This plate is the deck of a desktop motion platform's base: it locates the upper ends of six standing servos, carries the control board, and should let students see the drives below. Take its centre as datum, with servo pairs on three sides 120° apart, the first toward -y. Each servo is 17 mm to one side of its pair's centreline. Its ear, 19.5 mm wide and 3 mm thick, begins 48 mm out and rises 7 mm above the case, with a central rib 1.6 mm wide and up to 2 mm high on the outer face. The cable grommet, 8 × 6 mm, is centred 24.5 mm out, and a 7.8 × 2.5 mm plug must pass there first. Each case presses up with about 45 N. Six M3 standoffs stand on a 50.5 mm radius, every 60° from -y. The board's M3 screws are at (6.1, -1.6), (-17.8, 9.9) and (3.5, 8.9) mm. Cranks turn from 60 mm outward on the servo sides. We need 300 a year, for dry rooms.

The deck must be clear and full of accurate openings, so it is laser-cut from 5 mm cast acrylic, without tooling. The 7 mm ears pass right through and stand 2 mm proud.

Each slot is 19.7 × 3.2 mm, 0.1 mm of play a side, because the slots set where the servos stand. Acrylic cracks from sharp inner corners, so every slot corner ends in a 1 mm round. A notch beside the slot clears the rib and leaves 3 mm to the edge.

The servo edges lie 56.5 mm from the centre, 3.5 mm inside the cranks' room. The three plain edges are at 58 mm, and the outer corners have a 5 mm radius. Windows of 10 × 10 mm pass plug and grommet.

Holes for standoffs and board are 3.6 mm, which gives M3 screws 0.3 mm all round. A ring of six spare holes lies on a 30 mm radius.

CAD program (build123d, mm):

```python
"""Upper plate."""

import math
from build123d import *

PAIRS = 3
LEGS = range(2 * PAIRS)
SHAFT_X = 17  # each shaft from the middle of its pair
BASE_T, BASE_HOLE = 5, 3.6
BASE_FRONT, BASE_SIDE, BASE_CORNER = 56.5, 58, 5  # servo edges and plain edges from the centre
STANDOFF_R = 50.5
SPARE_HOLE_R = 30
SLOT_PLAY, RIB_PLAY = 0.1, 0.5  # each side of a servo's ear, and of its rib
SLOT_RELIEF = 1  # a round in each corner of a slot, from which the acrylic would otherwise crack
WINDOW, WINDOW_Y, WINDOW_CORNER = 10, 25, 1.5
EAR_W = 19.5
EAR_T = 3
RIB_W = 1.6
RIB_H = 2
EAR_Y = 48
BOARD_TURN = 30
BOARD_SCREWS = [(4.5, -4.5), (-10.5, 17.5), (7.5, 6)]


def polar(radius, angle):
    return radius * math.cos(math.radians(angle)), radius * math.sin(math.radians(angle))


def ring(radius, count):
    """Evenly spaced places, the first toward the front."""
    return [polar(radius, 360 / count * k - 90) for k in range(count)]


def side(leg):
    return 1 if leg % 2 else -1


def pair(leg):
    return Rot(0, 0, 360 / PAIRS * (leg // 2))


def point(place, *at):
    return (place * Pos(*at)).position


def six_corners(front, flank):
    """Corners of a plate with three edges at front from the centre, one of them facing -y, and three at flank."""
    half = (2 * flank - front) / math.sqrt(3)
    return [tuple(point(pair(leg), side(leg) * half, -front, 0))[:2] for leg in LEGS]


STANDOFFS = ring(STANDOFF_R, 2 * PAIRS)


def base_blank():
    """The plate's outline, a slot for each servo's ear and rib, and two rings of holes."""
    with BuildSketch() as blank:
        Polygon(*six_corners(BASE_FRONT, BASE_SIDE), align=None)
        fillet(blank.vertices(), BASE_CORNER)
        with Locations(*[pair(leg) * Pos(side(leg) * SHAFT_X, -EAR_Y - EAR_T / 2) for leg in LEGS]):
            Rectangle(EAR_W + 2 * SLOT_PLAY, EAR_T + 2 * SLOT_PLAY, mode=Mode.SUBTRACT)
            with GridLocations(EAR_W, EAR_T, 2, 2):
                Circle(SLOT_RELIEF / 2, mode=Mode.SUBTRACT)
            with Locations((0, -EAR_T / 2 - RIB_PLAY)):
                RectangleRounded(RIB_W + 2 * RIB_PLAY, 2 * RIB_H, RIB_PLAY, mode=Mode.SUBTRACT)
        with Locations(*STANDOFFS, *ring(SPARE_HOLE_R, 2 * PAIRS)):
            Circle(BASE_HOLE / 2, mode=Mode.SUBTRACT)
    return blank.sketch


with BuildPart() as plate:
    extrude(base_blank(), amount=BASE_T)
    with BuildSketch():
        with Locations(*[pair(leg) * Pos(side(leg) * SHAFT_X, -WINDOW_Y) for leg in LEGS]):
            RectangleRounded(WINDOW, WINDOW, WINDOW_CORNER)  # a servo's grommet and plug pass here
        with Locations(Rot(0, 0, BOARD_TURN)), Locations(*BOARD_SCREWS):
            Circle(BASE_HOLE / 2)
    extrude(amount=BASE_T, mode=Mode.SUBTRACT)

result = plate.part
```
